- One of four upright rods on a lifting suction plate. They alone keep the plate square and in place under the gripper.
- Datum: the floor of a round pocket in the plate, 32 mm wide and 1 mm deep, with an M12 thread in its middle.
- The rod slides in two polymer bushes, 25.2 mm in bore and 60 mm long. With the plate up, they begin 86 and 276 mm above the datum.
- Stroke: 320 mm down. The rod must still fill both bushes there.
- With the plate up, a cap closes the guide at 694 mm.
- Side load: 700 N, acting up to 500 mm below the lower bush, when a full layer is swung at top speed.
- Dusty air, no oil.
- 1,200 a year.

Dry polymer bushes need a hard, smooth partner, so I start from ground and hardened 25 mm shafting and leave its running surface as bought.

The length follows from the stroke. With the plate right down, the upper bush ends 86 + 250 + 320 = 656 mm above the foot. A 680 mm rod still passes through it by 24 mm, and clears the cap by 14 mm when the plate is up.

The side load acts up to 500 mm below the lower bush. Taken as a plain cantilever, 700 N gives 350 N m and 228 MPa, which this steel carries.

The foot has an M12 thread, 24 mm deep, for a stud into the plate. It is cut in the soft core, as the skin is too hard to tap. The end face is then ground square, because that face alone sets the rod upright. The load acts below the foot, so this joint bends too; that needs testing.

A plain cylinder gives a spanner no hold, and can't be tightened on its stud without scarring the ground surface. So the rod has two flats, 22 mm across, from 10 to 30 mm above the foot, where no bush ever runs. They are ground in, as the skin is hard. The rod bends here too: with the plate up, the thread ends 62 mm below the lower bush, where 700 N x 438 mm gives 307 N m and 226 MPa, just under the 228 MPa at the bush. The flats' inner corners are rounded to 1 mm, which eases the notch but doesn't remove it, so the test of the foot must cover them.

A sharp upper edge would shave the bushes as the rod goes in, with only 0.2 mm of play. So it has a smooth chamfer, 2 mm long at 30 degrees to the axis, which still leaves 22 mm of full diameter above the upper bush with the plate right down.

CAD program (CadQuery, mm):

```python
"""Guide rod."""

import math
import cadquery as cq

GUIDE_ROD = (25, 680)
GUIDE_STUD = (12, 35)
SPANNER_FLATS = (22, 10, 30, 1)  # across, from, to, and the radius of their inner corners; the lower bush stays above 86
ROD_CHAMFER = (2, 30)  # its length, and its angle to the axis: it leads the rod into the bushes

across, low, high, corner = SPANNER_FLATS
radius, top, slope = GUIDE_ROD[0] / 2, GUIDE_ROD[1], math.tan(math.radians(ROD_CHAMFER[1]))

piece = (
    cq.Workplane("XZ")
    .polyline([
        (0, 0),
        (radius, 0),
        (radius, top - ROD_CHAMFER[0]),
        (radius - ROD_CHAMFER[0] * slope, top),
        (0, top),
    ])
    .close()
    .revolve(360, (0, 0, 0), (0, 1, 0))
)

stud_hole = cq.Workplane("XY").circle(GUIDE_STUD[0] / 2).extrude(24)

flat = (
    cq.Workplane("XZ")
    .moveTo(across / 2, low)
    .lineTo(GUIDE_ROD[0], low)
    .lineTo(GUIDE_ROD[0], high)
    .lineTo(across / 2, high)
    .close()
    .extrude(GUIDE_ROD[0], both=True)
    .edges("|Y")
    .edges("<X")
    .fillet(corner)
)

result = piece.cut(stud_hole).cut(flat).cut(flat.mirror("YZ"))
```
